A sprung castor steadies each side of a truck. The arm carries the castor and swings on the frame. Datum: the pivot's axis, and the outer face of the frame plate it stands on. Lengths run rearward, widths outward.

- Pivot: a 12 mm shoulder pin. A support lug stands at width 48.
- Castor: centre at length 135, width 61. Plate 70 x 76 mm with its top 10 mm below the axis, and four M8 screws at 50 x 60 mm.
- Spring: 28 mm outside, at length 53, width 20. It pushes down with 640 N from a seat 50 mm above the axis and is 40 mm long when fitted. A 16 mm guide post runs through it and past the arm.
- Travel at the castor: 10 mm up, until the arm meets a shelf 23 mm above the axis, and 6 mm down.
- If the truck leans, the castor may take its full 2 kN.
- No greasing. 600 a year, left and right.

Spring foot and castor plate lie 10 mm above and below the pivot's axis, so a flat 20 mm plate meets both with no bends or welds. It is symmetrical through its thickness, so one shape serves both sides when turned over.

The plate is laser-cut S355, zinc-plated. At the pivot it is 44 mm wide, which fits between frame and lug with 2 mm each side for bush flanges. The 14 mm bore through that width takes lined bushes for the 12 mm pin and leaves 3 mm of steel above and below.

Toward the castor the arm widens to 97 mm to cover the castor's plate. The four M8 holes are threaded in the arm, so no nuts are needed. The spring hole is 20 mm: the 16 mm post stays clear as the arm tilts about 4 degrees, and the 28 mm spring still has a ring to stand on. Bending there is under 10 MPa in normal running.

The tail ends at length 170, behind the castor's centre, and lands on the shelf when the truck leans.

The part in build123d (millimetres):

```python
"""Castor arm. One piece for both sides, drawn for the right one and turned over on the left.

x runs rearward, y outward and z up from the arm's underside. The pivot's axis is at x = -80, z = 10,
and the frame plate's outer face at y = 139. CASTOR_H and ARM_PIVOT give heights above the floor.
"""

from build123d import *

CASTOR_AT = (55, 200)
CASTOR_PLATE = (70, 76, 5)
CASTOR_HOLES = (50, 60)
CASTOR_H = 87
ARM_T, ARM_NOSE, ARM_Y, ARM_WAIST, ARM_HOLE, ARM_BUSH = 20, 12, (141, 185), -55, 20, (12, 14, 20, 12, 1)
ARM_PIVOT = (-80, CASTOR_H + ARM_T / 2)
ARM_TAIL = CASTOR_AT[0] + CASTOR_PLATE[0] / 2
SPRING_AT = (-27, 159)
UP = (Align.CENTER, Align.CENTER, Align.MIN)
SIDES = (-1, 1)


def grid_of(at, along, across):
    return sorted({(at[0] + i * along / 2, at[1] + j * across / 2) for i in SIDES for j in SIDES})


def facing(at, way):
    """A place whose z points along way."""
    return Location(Plane(at, x_dir=(0, 1, 0) if abs(Vector(way).normalized().X) > 0.999 else Vector(1, 0, 0) - Vector(way).normalized() * Vector(way).normalized().X, z_dir=way))


CASTOR_BOLTS = grid_of(CASTOR_AT, *CASTOR_HOLES)


def outline(*corners):
    """A polygon through (x, y) or (x, y, corner radius), facing +z."""
    area = sum(a[0] * b[1] - a[1] * b[0] for a, b in zip(corners, corners[1:] + corners[:1]))
    face = Face(Wire.make_polygon([c[:2] for c in corners[:: 1 if area > 0 else -1]]))
    for x, y, *r in corners:
        if r and r[0]:
            face = face.fillet_2d(r[0], [face.vertices().sort_by_distance((x, y, 0))[0]])
    return face


def drill(points, d, top=0, depth=None):
    with Locations(*[(x, y, top) for x, y in points]):
        Hole(d / 2, depth)


def rod(at, way, d, length, mode=Mode.ADD):
    with Locations(facing(at, way)):
        Cylinder(d / 2, length, align=UP, mode=mode)


(inner, waist), nose, outer = ARM_Y, ARM_PIVOT[0] - ARM_NOSE, CASTOR_AT[1] + CASTOR_PLATE[1] / 2
with BuildPart() as arm:
    extrude(outline((nose, inner), (ARM_TAIL, inner, 8), (ARM_TAIL, outer, 8), (ARM_TAIL - CASTOR_PLATE[0], outer, 20), (ARM_WAIST, waist, 20), (nose, waist)), ARM_T)
    rod((ARM_PIVOT[0], inner, ARM_T / 2), (0, 1, 0), ARM_BUSH[1], waist - inner, Mode.SUBTRACT)
    drill([SPRING_AT], ARM_HOLE)
    drill(CASTOR_BOLTS, 8)

result = arm.part
```
